When an actuator pushes, its screw tries to drive a ball bearing out of the gearbox casting. This part keeps the bearing in. Datum: the bearing's axis; Y points to the motor.

- Bearing: 608, 22 mm outside, its outer ring flush with the casting's machined face.
- The inner ring turns, with a gear hub of 12 mm clamped against it.
- Four M2.5 socket screws, heads 4.5 mm across, pass through at (−11.7, 9.7), (−11.7, −8.3), (11.7, −8.3) and (11.9, 7.3). They also hold the actuator's tube on the other side of the casting.
- A round boss, 5.5 mm across, stands at (−4.4, 15.3).
- Connectors begin at Y −13.6.
- Thrust: 200 N in work, 900 N when the rod is blocked.
- Greased, −30 to +70 °C. Yearly need: 50,000.

Bearing ring and casting form one plane and the screws are already there, so a flat plate does the job. It is blanked from 1.5 mm DC01 steel and zinc plated; hole and outline come from a two-station die.

The outline joins the four screws with a 3 mm rim round each centre. That rim leaves 0.5 mm to the boss and 2.3 mm to the connectors. The slightly skewed shape follows the screw positions, so it fits only one way round.

The 18 mm hole covers the outer ring by 2 mm all round and stays 3 mm clear of the turning hub.

A blocked push puts about 225 N on each screw. From the ring's edge to the nearest edge of a screw head is at most 2 mm, so the plate is bent over a very short lever. The screw holes are 2.9 mm, which leaves play for the tube's threads to find their place.

The model, in CadQuery:

```python
"""Bearing retainer."""

import cadquery as cq

PORTS = [(-11.7, 9.7), (-11.7, -8.3), (11.7, -8.3), (11.9, 7.3)]  # on the motor's side, the screw at +X sits 2.4 lower in Y than the one at -X
RETAINER_T = 1.5
RETAINER_RIM = 3
RETAINER_BORE = 18
CLEARANCE = {2.5: 2.9, 3: 3.4}


def retainer_outline():
    return cq.Workplane("XY").polyline(PORTS).close().offset2D(RETAINER_RIM, "arc")


retainer = (
    retainer_outline()
    .extrude(RETAINER_T)
    .faces(">Z")
    .workplane(origin=(0, 0, 0))
    .hole(RETAINER_BORE)
    .pushPoints(PORTS)
    .hole(CLEARANCE[2.5])
)

result = retainer
```
